Inside each track of a small loader a gear motor lies under the belt's upper run. Design the piece that keeps the belt's lugs off it and ties the motor's mounting plate to the frame.

Take s forward from the sprocket along the motor's axis, n upward from that axis, y outward from the track's middle. The mounting plate is 1.2 thick, at y = -5 to -3.8; its top edge is at n = 11.8, from s = 19 to 25.5. The frame's roof has its top at n = 11.8 too; it begins at s = 29.5 and extends outward from y = -10. The motor can reaches n = 10.2 between s = 26 and 56. Behind it, back from s = 26, its gearbox reaches n = 11.5 and lies against the mounting plate's inner face, y = -5; motor and gearbox slide in from the inner side once the frame is welded. The lugs above come down to n = 14.2 at s = 19 and stay higher further forward. They run in two rows, at y = -4.5 to -1.8 and 1.8 to 4.5.

If the track jams, the stalled motor puts up to 90 N on it lengthwise. 600 a year, in sand.

Both surfaces to be joined are at n = 11.8, so a straight flat strip laid on top connects them. There are only 2.4 mm up to the lugs at the rear end. A 1.21 mm sheet uses half of that and leaves about 1.2 mm; underneath, the gearbox is 0.3 mm away and the motor can 1.6 mm.

I cut it by laser from DC01, 49 x 12 mm with 1 mm corner radii, and weld it to plate and roof before painting. On the mounting plate the weld goes on the outer face, y = -3.8: a bead on the inner one would keep the gearbox out.

It starts at the rear end of the mounting plate's top edge, s = 19, and runs to s = 68. That covers the can's whole length and gives 38 mm on the roof for welds. Across, it reaches from y = -15.5 to -3.5: over the mounting plate on one side, and 5.5 mm past the roof's edge on the other, where the can would lie bare. The inner row of lugs passes over the strip's outer 1 mm; beside that the can lies below n = 7.6, out of their reach.

Strength doesn't decide anything: 90 N on 12 x 1.21 mm is about 6 MPa. The mounting plate pulls 5.1 mm beside the strip's middle and 0.6 mm below it, and that bending adds about 16 and 19 MPa. The worst corner sees 41 MPa, and DC01 yields at 140 MPa or more.

The model, in build123d:

```python
"""Motor guard. x is s; y = 0 is the strip's middle, at y = -9.5 from the track's middle; z = 0 is its underside, at n = 11.8."""

from collections import namedtuple
from math import asin, atan2, cos, degrees, dist, radians, sin, tan
from build123d import *

WALL = 1.21
GUARD_S = (19, 68)
Round = namedtuple("Round", "x y r")  # an outline passes round this centre


def polar(at, r, angle):
    return at[0] + r * cos(radians(angle)), at[1] + r * sin(radians(angle))


def heading(a, b):
    return degrees(atan2(b[1] - a[1], b[0] - a[0]))


def tangent(a, b, ra, rb):
    """Heading and ends of the line that touches two circles lying on its left."""
    way = heading(a, b) - degrees(asin((rb - ra) / dist(a[:2], b[:2])))
    return way, polar(a, ra, way - 90), polar(b, rb, way - 90)


def outline(*corners, mode=Mode.ADD):
    """Draws a closed outline through sharp corners (x, y), filleted ones (x, y, r) and Rounds."""
    ring = lambda c: list(zip(c, [*c[1:], c[0]]))
    if sum(a[0] * b[1] - a[1] * b[0] for a, b in ring(corners)) < 0:
        corners = corners[::-1]
    lines = [tangent(a, b, *(c.r if isinstance(c, Round) else 0 for c in (a, b))) for a, b in ring(corners)]
    bends = []
    for k, c in enumerate(corners):
        (came, _, start), (goes, end, _) = lines[k - 1], lines[k]
        turn = (goes - came + 180) % 360 - 180
        if isinstance(c, Round):
            bends.append((start, polar(c, c.r, came - 90 + (goes - came) % 360 / 2), end))
        elif len(c) > 2 and c[2]:
            back = c[2] * tan(radians(abs(turn) / 2))
            middle = polar(c, c[2] / cos(radians(turn / 2)) - c[2], came + turn / 2 + (90 if turn > 0 else -90))
            bends.append((polar(c, -back, came), middle, polar(c, back, goes)))
        else:
            bends.append((start,))
    edges = []
    for here, there in ring(bends):
        if len(here) == 3:
            edges.append(Edge.make_three_point_arc(*here))
        if dist(here[-1], there[0]) > 1e-6:
            edges.append(Edge.make_line(here[-1], there[0]))
    add(Face(Wire(edges)), mode=mode)


def panel(x, y, r=0, mode=Mode.ADD):
    """Draws the rectangle between two x and two y."""
    outline((x[0], y[0], r), (x[1], y[0], r), (x[1], y[1], r), (x[0], y[1], r), mode=mode)


def span(half):
    return -half, half


with BuildPart() as guard:
    with BuildSketch():
        panel(GUARD_S, span(6), 1)
    extrude(amount=WALL)

result = guard.part
```
